A control cabinet of about 40 kg, stand included, is to be carried on two 40 mm square steel legs, 360 mm apart, from the rear of a machine's frame. Only part of the stand can lie against the frame: from the middle between the legs, the frame's mounting pad is centred 180 mm to the left, is 180 wide and 76 high, and has four M10 threads at 140 x 44. Design the upright plate that joins legs and pad, allowing for someone pulling on the cabinet with 200 N, 1.1 m above it; the floor is hosed, and 40 are made a year.

The left leg stands behind the pad, but the right one is 270 mm beyond its edge, so the plate is a bracket. It runs from 275 mm left of the middle to 210 right, which covers the bolts on one side and the right leg on the other.

The weight hardly matters: half of it on that overhang bends a plate 100 mm high with 53 N m, about 3 MPa. The pull on the cabinet decides the thickness. It makes 220 N m, and if each leg takes half, the overhang is twisted by 110 N m. At 100 x 12 mm that is about 25 MPa, and the height also gives each leg a 100 mm weld.

Four 11 mm holes fit the pad, so the stand comes off as a whole.

It is laser-cut from S235, the cheaper steel, because the stand is painted after welding anyway.

CAD program (FreeCAD, mm):

```python
"""Stand plate."""

import FreeCAD as App
import Part
from FreeCAD import Vector

CLEAR = {3: 3.4, 4: 4.5, 5: 5.5, 6: 6.6, 8: 9, 10: 11, 12: 13.5}  # clearance holes, ISO 273


def grid(dx, dy, x=0, y=0):
    """The four corners of a hole pattern."""
    return [(x + i * dx / 2, y + j * dy / 2) for i in (-1, 1) for j in (-1, 1)]


FRAME_H = 100
CABINET_X = 675
STAND_PAD_X = 495
STAND_BOLTS = grid(140, 44)
STAND_PLATE_T = 12
STAND_PLATE_X = (400, 885)


def holes(d, depth, points):
    """Holes upwards from each point."""
    return [Part.makeCylinder(d / 2, depth, Vector(x, y, 0)) for x, y in points]


def rectangle(x, y, t, radius):
    """A flat block with its upright edges rounded."""
    block = Part.makeBox(x[1] - x[0], y[1] - y[0], t, Vector(x[0], y[0], 0))
    upright = [e for e in block.Edges if abs(e.BoundBox.ZLength - t) < 0.01]
    return block.makeFillet(radius, upright)


def plate(shape, t, *patterns):
    """Pierces a plate with patterns of (diameter, points)."""
    for d, points in patterns:
        shape = shape.cut(holes(d, t, points))
    return shape


stand = plate(
    rectangle([x - CABINET_X for x in STAND_PLATE_X], (-FRAME_H / 2, FRAME_H / 2), STAND_PLATE_T, 6),
    STAND_PLATE_T,
    (CLEAR[10], [(STAND_PAD_X - CABINET_X + x, z) for x, z in STAND_BOLTS]),
)

result = stand
Part.show(result)
```
